- Insulates the innermost coil ends of a three-phase motor from those of the phase just outside them, at 460 V.
- Measured from the motor's axis and the stator core's end face:
  - inner coil end: radius 49 to 55.5 mm, an arc of 116 degrees, top 36 mm above the core;
  - outer coil ends: from radius 55.75 mm.
- Below, folded insulating caps end 10.25 mm above the core; their lips rise 4 mm further and will lap this piece.
- Free room: up to 45 mm above the core, and 170 degrees of arc.
- The coils are pressed into shape by hand and tied, so the piece may shift by a millimetre or two.
- It is varnished and baked with the winding.
- Needed: 12,000 a year.

Only 0.25 mm is free between the two layers of wire, so this is a single sheet of that thickness. Aramid paper takes the voltage, the baking and rough handling at once. A plain strip, cut on a steel-rule die and curved to the coil, is enough.

What remains to choose is how far it stands out, because current creeps round an edge. It rises to 39 mm, 3 mm past the top of the copper, which still leaves cover if the paper slips by 2. It spans 136 degrees, 10 more than the coil at each end, or nearly 10 mm of paper. There hand shaping leaves the wires' position least certain.

Its lower edge stands on the caps at 10.25 mm, so that their lips can lap it. Tape and varnish hold it.

The part in CadQuery (millimetres):

```python
"""Inner phase paper."""

import cadquery as cq

PHASES = "UVW"
COIL_IN_R = 49
TIER = 6.5
PHASE_PAPER = 0.25
COIL_NECK = 10
COIL_OUT = 36
PAPER_OVER = 3
PAPER_ARC = 136
COIL_ARCH = COIL_NECK + PHASE_PAPER
PAPER_TOP = COIL_OUT + PAPER_OVER
TIER_R = {phase: COIL_IN_R + k * (TIER + PHASE_PAPER) for k, phase in enumerate(reversed(PHASES))}

phase = "W"

inner = TIER_R[phase] + TIER

result = (
    cq.Workplane("XZ")
    .moveTo(inner, COIL_ARCH)
    .rect(PHASE_PAPER, PAPER_TOP - COIL_ARCH, centered=False)
    .revolve(PAPER_ARC, (0, 0, 0), (0, 1, 0))
    .rotate((0, 0, 0), (0, 0, 1), -PAPER_ARC / 2)
)
```
